This shaft carries the tool-twisting drive from a motor behind a robot's elbow to its wrist. Datum z = 0 is 1 mm from the end of the motor's shaft.

A coupling bored 24, with a keyway for an 8 × 7 × 28 key, covers z = 0 to 30 and is pressed on. At the wrist a splined socket, module 1 with 22 teeth, covers z = 968 to 997; the shaft must slide into it blind. In between it runs inside another turning shaft, bored 30. A bronze ring, bore 25.1 and 20 long, supports it from z = 490 and is put on from the wrist end.

Torque is 11.5 N m rated and 28.7 N m peak. The motor can reach 4,000 rpm. 200 a year.

At this length whirling matters more than strength. A 25 mm steel bar, held only at its ends 966 mm apart, would whirl at about 3,300 rpm, below the motor's limit. Support at the middle roughly quadruples that, so a solid 25 mm bar will do, with 2.5 mm of room round it.

The motor end is ground to 24.02 over 32 mm for the press fit, with a key seat. The wrist end is 24 across, so the bronze ring passes over it, and has 28 mm of hobbed spline. A 2 mm chamfer leads it into the socket.

Behind the spline a groove 19 across lets the hob run out. It is the weakest section: 16 × 28.7 N m / (π × 19³) gives 21 MPa in shear, little for 42CrMo4.

The bar is turned at both ends only.

CAD program (build123d, mm):

```python
"""Inner shaft."""

import math
from collections import namedtuple
from build123d import *

PRESS = 0.02
BREAK = 0.5  # chamfer on a machined edge that a hand meets
PITCH = {3: 0.5, 4: 0.7, 5: 0.8, 6: 1, 8: 1.25, 10: 1.5, 12: 1.75, 16: 2, 20: 2.5}
TAP_DRILL = {3: 2.5, 4: 3.3, 5: 4.2, 6: 5, 8: 6.8, 10: 8.5, 12: 10.2, 16: 14, 20: 17.5}
WAYS = {"+X": (1, 0, 0), "-X": (-1, 0, 0), "+Y": (0, 1, 0), "-Y": (0, -1, 0), "+Z": (0, 0, 1), "-Z": (0, 0, -1)}
Bore = namedtuple("Bore", "at d high rough lead", defaults=(0, 0))  # rough: the cored hole
Boss = namedtuple("Boss", "at d high outer lead", defaults=(0,))  # outer: cleared to there
Pad = namedtuple("Pad", "at wide long high")
Back = namedtuple("Back", "at d outer high")  # the far side of a flange, faced from d outward by a disc cutter
Rim = namedtuple("Rim", "at d inside straight", defaults=(False, None))  # a round edge that is broken; straight: the sides between its four corners
Border = namedtuple("Border", "at corners thick", defaults=(0,))  # straight edges that are broken, with the metal to their right; thick: so are those that far below
Key = namedtuple("Key", "wide high long sunk")  # DIN 6885


def on(way, x=0, y=0, z=0):
    """The plane through x, y, z that looks that way."""
    return Plane((x, y, z), x_dir=(0, 1, 0) if "X" in way else (1, 0, 0), z_dir=WAYS[way])


def polar(radius, angle):
    return radius * math.cos(math.radians(angle)), radius * math.sin(math.radians(angle))


def pitch_of(holes):
    return holes.fine or PITCH[holes.d]


def tap_drill(holes):
    return holes.d - holes.fine if holes.fine else TAP_DRILL[holes.d]


def outline(points, at=Plane.XY):
    """A face through (u, v) corners; (u, v, radius) rounds that corner, and a negative radius bevels it."""
    with BuildSketch() as sketch:
        Polygon(*[p[:2] for p in points], align=None)
        for p in points:
            if len(p) > 2:
                (fillet if p[2] > 0 else chamfer)(sketch.vertices().sort_by_distance((p[0], p[1], 0))[0], abs(p[2]))
    return sketch.face().moved(Location(at))


def box_corners(u0, u1, v0, v1, radius=0):
    return [(u, v, radius) if radius else (u, v) for u, v in ((u0, v0), (u1, v0), (u1, v1), (u0, v1))]


def prism(points, at, long, edge=0, taper=0):
    """An outline extruded along its plane's z; edge rounds both ends, taper drafts its sides."""
    with BuildPart() as piece:
        face = outline(points, at)
        face = face if face.normal_at().dot(at.z_dir) > 0 else -face
        extrude(face, long)
        if taper:
            draft([side for side in piece.faces() if abs(side.normal_at().dot(at.z_dir)) < 0.1], at, taper)
        if edge:
            ends = piece.faces().filter_by(at)
            fillet([e for f in ends for e in f.edges()], edge)
    return piece.solid()


def spun(profile, at=Plane.XY):
    """(radius, height) corners revolved about the plane's z."""
    return Solid.revolve(outline(profile, Plane.XZ), 360, Axis.Z).moved(Location(at))


def rod(d, z0, z1, at=Plane.XY):
    return Solid.make_cylinder(d / 2, z1 - z0, at.offset(z0))


def sleeve(bore, d, z0, z1):
    return [(bore / 2, z0), (d / 2, z0), (d / 2, z1), (bore / 2, z1)]


def cutter(cut):
    """What a machined feature takes away."""
    if isinstance(cut, Bore):
        r = cut.d / 2
        mouth = [(r, cut.high - cut.lead), (r + cut.lead, cut.high)] if cut.lead else [(r, cut.high)]
        return [spun([(0, 0), (r, 0), *mouth, (0, cut.high)], cut.at)]
    if isinstance(cut, Boss):
        r = cut.d / 2
        tip = [(r - cut.lead, cut.high), (r, cut.high - cut.lead)] if cut.lead else [(r, cut.high)]
        return [spun([(r, 0), (cut.outer / 2, 0), (cut.outer / 2, cut.high), *tip], cut.at)]
    if isinstance(cut, Back):
        return [spun(sleeve(cut.d, cut.outer, -cut.high, 0), cut.at)]
    if isinstance(cut, Pad):
        return [prism(box_corners(-cut.wide / 2, cut.wide / 2, -cut.long / 2, cut.long / 2, 10), cut.at, cut.high)]
    wedge = [(-2 * BREAK, BREAK), (BREAK, BREAK), (BREAK, -2 * BREAK)]
    if isinstance(cut, Border):
        ends = [cut.at.from_local_coords(at) for at in cut.corners]
        wedges = [wedge, [(u, -cut.thick - z) for u, z in wedge]] if cut.thick else [wedge]
        return [prism(corners, Plane(a, x_dir=cut.at.z_dir.cross(b - a), z_dir=b - a), (b - a).length) for corners in wedges for a, b in zip(ends, ends[1:])]
    r = cut.d / 2
    if isinstance(cut, Rim) and cut.straight:
        a, b = (side / 2 + r + BREAK for side in cut.straight)
        band = box_corners(-a, a, -b, b, r + BREAK), cut.at.offset(-2 * BREAK), 3 * BREAK
        return [prism(*band) - prism(*band, taper=45)]
    if isinstance(cut, Rim):
        return [spun([(r - u if cut.inside else r + u, z) for u, z in wedge], cut.at)]
    top = [(r, -cut.edge), (r + cut.edge, 0)] if cut.edge else [(r, 0)]
    top += [(cut.seat[0] / 2, 0), (cut.seat[0] / 2, cut.seat[1]), (0, cut.seat[1])] if cut.seat else [(0, 0)]
    foot = [(0, -cut.deep), (r, -cut.deep)]
    if cut.kind == "tapped":
        core, floor = tap_drill(cut) / 2, -cut.deep - 2 * pitch_of(cut)
        foot = [(0, floor), (core, floor), (core, -cut.deep), (r, -cut.deep)]
    hole = spun(foot + top)
    return [hole.moved(Location(cut.at) * Pos(u, v)) for u, v in cut.spots]


def machine(cuts):
    """Takes the machined features out of the part that is being built."""
    if cuts:
        add([room for cut in cuts for room in cutter(cut)], mode=Mode.SUBTRACT)


def key_seat(key, d, middle):
    """The round-ended seat of a parallel key in a shaft along z, on its +x side."""
    with BuildPart() as seat:
        with BuildSketch(on("+X", d / 2 - key.sunk, 0, middle)):
            SlotOverall(key.long, key.wide, rotation=90)
        extrude(amount=key.high)
    return seat.solid()


WRIST_KEY = Key(8, 7, 28, 4)
Gear = namedtuple("Gear", "module teeth")
TWIST_SPLINE = Gear(1, 22)
BACKLASH = 0.1


def broken(profile, size=0.5):
    """A turned profile with its outside corners chamfered."""
    turn = lambda a, b, c: (b[0] - a[0]) * (c[1] - b[1]) - (b[1] - a[1]) * (c[0] - b[0])
    corners = list(zip(profile[-1:] + profile[:-1], profile, profile[1:] + profile[:1]))
    sense, out = sum(a[0] * b[1] - b[0] * a[1] for a, b, _ in corners), []
    for a, b, c in corners:
        back, ahead = math.dist(a, b), math.dist(b, c)
        if b[0] > 0 and turn(a, b, c) * math.copysign(1, sense) > 0.9 * back * ahead and min(back, ahead) >= 2.5 * size:
            out += [(b[0] + (p[0] - b[0]) * size / run, b[1] + (p[1] - b[1]) * size / run) for p, run in ((a, back), (c, ahead))]
        else:
            out.append(b)
    return out


def stepped(outside, inside=((0, 0),), start=0):
    """A turned profile from steps (diameter, z where it ends), outside and inside."""
    def side(steps):
        ends = [start] + [z for _, z in steps[:-1]] + [outside[-1][1]]
        return [(d / 2, z) for (d, _), a, b in zip(steps, ends, ends[1:]) for z in (a, b)]
    return side(outside) + side(inside)[::-1]


def half_tooth(module, teeth, radius, backlash):
    """Half the angle of a 20 degree involute tooth at that radius."""
    involute = lambda a: math.tan(a) - a
    base = module * teeth / 2 * math.cos(math.radians(20))
    return (math.pi * module / 2 - backlash) / (module * teeth) + involute(math.radians(20)) - involute(math.acos(min(1, base / radius)))


def tooth_corners(gear, backlash=BACKLASH, heights=(-1.25, -0.8, -0.35, 0.1, 0.55, 1), foot=0):
    """The corners of all teeth; the first tooth stands on +x."""
    radii = [gear.module * (gear.teeth / 2 + h) for h in heights]
    flank = [(r, math.degrees(half_tooth(*gear, r, backlash) + foot * share / r)) for r, share in zip(radii, (1, 0.12, 0, 0, 0, 0))]
    return [polar(r, 360 * k / gear.teeth + side * a) for k in range(gear.teeth) for side in (-1, 1) for r, a in flank[::-side]]


def tooth_gaps(gear, z0, z1):
    """The ring that a hob takes away."""
    base = gear.teeth / 2 * (math.cos(math.radians(20)) - 1)  # under it the flanks run straight
    heights = (-1.25, -0.98, base, 0.1, 1.02) if base > -0.8 else (-1.25, -0.1, 1.02)
    corners, edges, n = tooth_corners(gear, heights=heights, foot=0.17 * gear.module * (base > -0.8)), [], len(heights)
    for k in range(0, len(corners), n):
        flank = corners[k:k + n][::-1 if k // n % 2 else 1]
        edges += [Edge.make_three_point_arc(*flank[-3:]), *[Edge.make_line(*flank[i:i + 2]) for i in range(n - 3)], Edge.make_line(corners[k + n - 1], corners[(k + n) % len(corners)])]
    rim = Wire.make_circle(tip(gear) / 2 + gear.module)
    return Solid.extrude(Face(rim, [Wire(edges)]), (0, 0, z1 - z0)).moved(Pos(0, 0, z0))


def tip(gear):
    return gear.module * (gear.teeth + 2)


def spline_hole(spline):
    """The corners of the hole that takes a splined shaft; a shaper cuts it, and runs out in a groove."""
    return tooth_corners(spline, -0.04, (-1, 0, 1.2))


Shaft = namedtuple("Shaft", "profile keys spline socket reliefs holes", defaults=((), None, None, (), ()))
SPLINE_LEAD, RUN_OUT = 2, 4


def led_in(profile, d, end):
    """A shaft's profile with a long chamfer where its spline meets the other."""
    k = next(k for k, (r, z) in enumerate(profile) if abs(r - d / 2) < 0.1 and abs(z - end) < 0.6)
    outside = profile[k - 1][1] < profile[k][1]
    lead = [(d / 2, end - SPLINE_LEAD), (d / 2 - SPLINE_LEAD, end)] if outside else [(d / 2 + SPLINE_LEAD + 0.5, end), (d / 2, end - SPLINE_LEAD - 0.5)]
    return profile[:k - (not outside)] + lead + profile[k + 1 + outside:]


def run_out(socket):
    """The groove behind an inside spline: diameter, from, to."""
    spline, start, _ = socket
    return tip(spline) + 1.5, start - RUN_OUT, start


INNER_SHAFT = Shaft(led_in(broken(stepped([(24 + PRESS, 32), (25, 956), (24, 996)])), 24, 996), [(WRIST_KEY, 24, 16)], (TWIST_SPLINE, 968, 996), reliefs=[(19, 952, 968)])
sizes = INNER_SHAFT

with BuildPart() as part:
    add(spun(sizes.profile))
    for key, d, middle in sizes.keys:
        add(key_seat(key, d, middle), mode=Mode.SUBTRACT)
    for d, z0, z1 in sizes.reliefs:
        add(spun(sleeve(d, 2 * d, z0, z1)), mode=Mode.SUBTRACT)
    if sizes.spline:
        add(tooth_gaps(*sizes.spline), mode=Mode.SUBTRACT)
    if sizes.socket:
        spline, z0, z1 = sizes.socket
        add([prism(spline_hole(spline), Plane.XY.offset(z0), z1 - z0), rod(*run_out(sizes.socket))], mode=Mode.SUBTRACT)
    machine(sizes.holes)

result = part.part
```
